On top of a servo motor at up to 100 °C, this cap covers the place where the 220 V power lead enters, keeps out water jets and holds the lead against a 40 N tug; 60,000 a year. From a point on the flat seat, y toward the flange, there are M2 threads at x ±6.1, y −1.5, a wire slot of 8.4 × 3.6 at y = −6.5 and a 2 mm pin 0.85 high at y = 4, and the seat ends at y = −10.3. A gasket 1.5 thick and 16.3 × 18.3 lies between; the 5 mm lead leaves toward +y, 4.7 above the seat, with a rubber grommet (neck 7.2 wide, then a collar 7.8 wide, its back 3.3 inside the cap's front) and a ferrule 4 long with ears 9.4 across behind it, and nothing may stand more than 15 above the seat.

The motor is hot and the cap carries mains-level wires, so I mould it in flame-retardant PA6 with 30% glass. It is 18 × 20 and 10 high, with walls of 1.3 to 1.7 and 5° of draft outside.

The gasket sits in a recess 1.2 deep. The screws squeeze it by 0.3, and then the rim meets the metal. Their heads lie in side recesses 7 above the seat, on bosses that reach down to the gasket.

The outlet is an arch 6.8 wide, open at the bottom, so the cap goes down over the finished lead and needs no side core. It squeezes the grommet's neck by 0.4. Behind the wall, two ribs stand 7.4 apart and squeeze the collar. The ferrule's ears bear on their ends, which takes the tug. The ribs run on above the ears and keep the lead from twisting; a third stops a push.

A shallow dimple in the rear wall is round below only. A full round would run out only at the middle of its top, and its upper sides, undercut by up to 0.14, would catch the mould as it lifts off. So the sides run straight up from the dimple's middle, 3 apart, until they run out 5.6 above the seat, and it needs no slide.

CAD program (CadQuery, mm):

```python
"""Power cap."""

import math
import cadquery as cq

M2_CLEAR = 2.3
MOULDED_PLAY = 0.2
CAP_H, CAP_WALL, CAP_ROOF, CAP_CORNER, CAP_EDGE, CAP_INNER_DRAFT = 10, 1.8, 1.5, 1.5, 0.5, 1.5
CAP_SEAT, CAP_RECESS_R, CAP_BOSS_R, CAP_STEM_R = 7, 2.35, 3.3, 2.1
GASKET_RECESS = 1.2
GASKET_LIP = 0.8
LEAD_H = 4.7
ARCH_W = 6.8
COLLAR_W, TUNNEL_W = 7.4, 10  # behind the cap's wall the outlet runs on between two ribs
GROMMET_END = 3.3
FERRULE_T = 0.4
POWER_FERRULE_L = 4
LEAD_STOP = (4.4, 1.1, 2.1)
POWER_CAP = (18, 20)
POWER_CAP_DRAFT = 5
POWER_CAP_SCREWS = [(-6.1, -1.5), (6.1, -1.5)]
POWER_EXIT = POWER_CAP[1] / 2
DIMPLE_D, DIMPLE_H = 3, 4


def slope(degrees):
    return math.tan(math.radians(degrees))


def cap_outline(size, inset=0):
    """A cap's plan, drawn in by inset."""
    return (
        cq.Sketch()
        .rect(size[0] - 2 * inset, size[1] - 2 * inset)
        .vertices()
        .fillet(max(CAP_CORNER - inset, 0.5))
    )


def arch(y, width, foot, flare=0):
    """The outline of a lead's outlet, upright in the plane of a cap's wall."""
    return (
        cq.Workplane("XZ", origin=(0, y, 0))
        .moveTo(-width / 2, LEAD_H)
        .lineTo(-width / 2 - flare, foot)
        .lineTo(width / 2 + flare, foot)
        .lineTo(width / 2, LEAD_H)
        .threePointArc((0, LEAD_H + width / 2), (-width / 2, LEAD_H))
        .close()
    )


def cap_body(size, draft, screws):
    """A cap's outside; each screw's recess opens to the walls beside it."""
    body = (
        cq.Workplane("XY")
        .placeSketch(cap_outline(size))
        .extrude(CAP_H, taper=draft)
        .faces(">Z")
        .edges()
        .fillet(CAP_EDGE)
    )
    recess = cq.Sketch().rect(4 * CAP_RECESS_R, 2 * CAP_RECESS_R).vertices().fillet(CAP_RECESS_R - 0.1)
    for x, y in screws:
        body = body.cut(
            cq.Workplane("XY", origin=(x + math.copysign(CAP_RECESS_R, x), y, CAP_SEAT))
            .placeSketch(recess)
            .extrude(CAP_H - CAP_SEAT + 1, taper=-CAP_INNER_DRAFT)
        )
    return body


def outlet_ribs(ferrule_l):
    """Two ribs hold the grommet's collar and take the ferrule's pull; they run on above its ears to key it, and a third takes a push."""
    roof, over_ears = CAP_H - CAP_ROOF, LEAD_H + FERRULE_T + 0.1
    length = GROMMET_END + ferrule_l
    collar = (
        cq.Workplane("XY", origin=(0, 0, roof))
        .rect(TUNNEL_W + 0.2, 2 * GROMMET_END + 0.1)
        .extrude(-roof, taper=0.55)
    )
    ribs = (
        cq.Workplane("XY", origin=(0, 0, roof))
        .pushPoints([(side * (TUNNEL_W + COLLAR_W) / 4, -length / 2) for side in (-1, 1)])
        .rect((TUNNEL_W - COLLAR_W) / 2 + 0.2, length)
        .extrude(over_ears - roof, taper=0.55)
    )
    stop = cq.Workplane(
        "XY", origin=(0, -length - MOULDED_PLAY - LEAD_STOP[1], roof - LEAD_STOP[2])
    ).box(*LEAD_STOP, centered=(True, False, False))
    return collar.union(ribs).union(stop)


def power_cap_body():
    """With a dimple in its rear wall, round below; its sides run straight up until they run out, and so it needs no slide."""
    floor = (DIMPLE_H + DIMPLE_D / 2) * slope(POWER_CAP_DRAFT) - POWER_CAP[1] / 2 + 0.01
    dimple = (
        cq.Workplane("XZ", origin=(0, floor, 0))
        .center(0, DIMPLE_H + DIMPLE_D / 2)  # the slot's upper end lies clear of the leaning wall
        .slot2D(2 * DIMPLE_D, DIMPLE_D, 90)
        .extrude(1)
    )
    return cap_body(POWER_CAP, POWER_CAP_DRAFT, POWER_CAP_SCREWS).cut(dimple)


body = power_cap_body()
size = POWER_CAP
screws = POWER_CAP_SCREWS
outlet = POWER_EXIT
ferrule_l = POWER_FERRULE_L

depth = CAP_H - CAP_ROOF
room = (
    cq.Workplane("XY")
    .placeSketch(
        cap_outline(size, CAP_WALL),
        cap_outline(size, CAP_WALL + depth * slope(CAP_INNER_DRAFT)).moved(cq.Location(cq.Vector(0, 0, depth))),
    )
    .loft(ruled=True)
    .faces(">Z")
    .edges()
    .fillet(0.45)
)
boss = (
    cq.Workplane("XZ")
    .polyline([
        (0, 0),
        (CAP_STEM_R - 0.1, 0),
        (CAP_STEM_R, CAP_SEAT - CAP_ROOF),
        (CAP_BOSS_R - 0.1, CAP_SEAT - CAP_ROOF),
        (CAP_BOSS_R, depth),
        (0, depth),
    ])
    .close()
    .revolve(360, (0, 0, 0), (0, 1, 0))
    .edges(cq.selectors.RadiusNthSelector(1))
    .fillet(0.5)
)
for x, y in screws:
    room = room.cut(boss.translate((x, y, 0)))
room = room.cut(outlet_ribs(ferrule_l).translate((0, outlet, 0)))
room = room.union(cq.Workplane("XY").placeSketch(cap_outline(size, GASKET_LIP)).extrude(GASKET_RECESS))

cap = (
    body.cut(room)
    .cut(arch(outlet, ARCH_W, 0, 0.05).extrude(CAP_WALL, both=True))
    .cut(arch(outlet - CAP_WALL, COLLAR_W, 0, 0.05).extrude(GROMMET_END - CAP_WALL + 0.1))
)
for x, y in screws:
    hole = cq.Solid.makeCone(M2_CLEAR / 2 + 0.1, M2_CLEAR / 2, CAP_SEAT, pnt=cq.Vector(x, y, 0))
    cap = cap.cut(cq.Workplane(obj=hole))

result = cap
```
